- Shuts an unused water opening on a pump casing that is also made with the opening in use.
- Opening: 22 mm bore in a flat, machined oval pad, with M10 threads 38 mm either side of its centre, 15 mm deep.
- The pad has a 26 mm radius round the bore and 13 mm round each thread at its root; foundry draft takes 0.6 mm off all round at its face.
- A soft gasket of the root's outline, with a 33 mm hole, lies between; 1.5 mm thick when tight.
- M10 x 25 bolts with spring washers 18.1 mm across and 2.2 mm thick.
- Up to 1 bar either way, cold water, damp surroundings.
- Taken off now and then for cleaning. 150 a year.

Pressure is no problem here: 1 bar on the gasket's 33 mm hole is under 90 N, and as a beam between the bolts the plate sees about 2 MPa. It only has to stay flat while two bolts squeeze soft rubber between them.

A 10 mm plate of mild steel does that. It also suits the bolts: 10 + 2.2 + 1.5 mm leaves 11 mm of the 25 mm in the thread, clear of the bottom. Laser cutting gives outline and holes in one go, and it needs no machining, only paint.

The outline repeats the gasket's and that of the pad's root, 102 by 52 mm, so the gasket is pressed over the pad's whole face. The edges stick out 0.6 mm there, which does no harm. The ears leave 4 mm of steel round the spring washers. The two holes are 11 mm, for easy fitting of M10 bolts.

The model, in FreeCAD:

```python
"""Blind flange."""

from math import asin, cos, sin
import FreeCAD as App
import Part
from FreeCAD import Vector

OVAL_R = 26
OVAL_EAR = 13
OVAL_PITCH = 76
OVAL_BOLTS = [(OVAL_PITCH / 2, 0), (-OVAL_PITCH / 2, 0)]
BOLT_D = 11
BLIND_T = 10

# Ends of the straight flanks, tangent to the middle circle and the ears
lean = asin((OVAL_R - OVAL_EAR) / (OVAL_PITCH / 2))
x0, y0 = OVAL_R * sin(lean), OVAL_R * cos(lean)
x1, y1 = OVAL_PITCH / 2 + OVAL_EAR * sin(lean), OVAL_EAR * cos(lean)
tip = OVAL_PITCH / 2 + OVAL_EAR

outline = [
    Part.Arc(Vector(-x0, y0, 0), Vector(0, OVAL_R, 0), Vector(x0, y0, 0)),
    Part.LineSegment(Vector(x0, y0, 0), Vector(x1, y1, 0)),
    Part.Arc(Vector(x1, y1, 0), Vector(tip, 0, 0), Vector(x1, -y1, 0)),
    Part.LineSegment(Vector(x1, -y1, 0), Vector(x0, -y0, 0)),
    Part.Arc(Vector(x0, -y0, 0), Vector(0, -OVAL_R, 0), Vector(-x0, -y0, 0)),
    Part.LineSegment(Vector(-x0, -y0, 0), Vector(-x1, -y1, 0)),
    Part.Arc(Vector(-x1, -y1, 0), Vector(-tip, 0, 0), Vector(-x1, y1, 0)),
    Part.LineSegment(Vector(-x1, y1, 0), Vector(-x0, y0, 0)),
]
wire = Part.Wire([curve.toShape() for curve in outline])
flange = Part.Face(wire).extrude(Vector(0, 0, BLIND_T))

bolts = [Part.makeCylinder(BOLT_D / 2, BLIND_T + 2, Vector(x, y, -1)) for x, y in OVAL_BOLTS]
result = flange.cut(bolts)

Part.show(result)
```
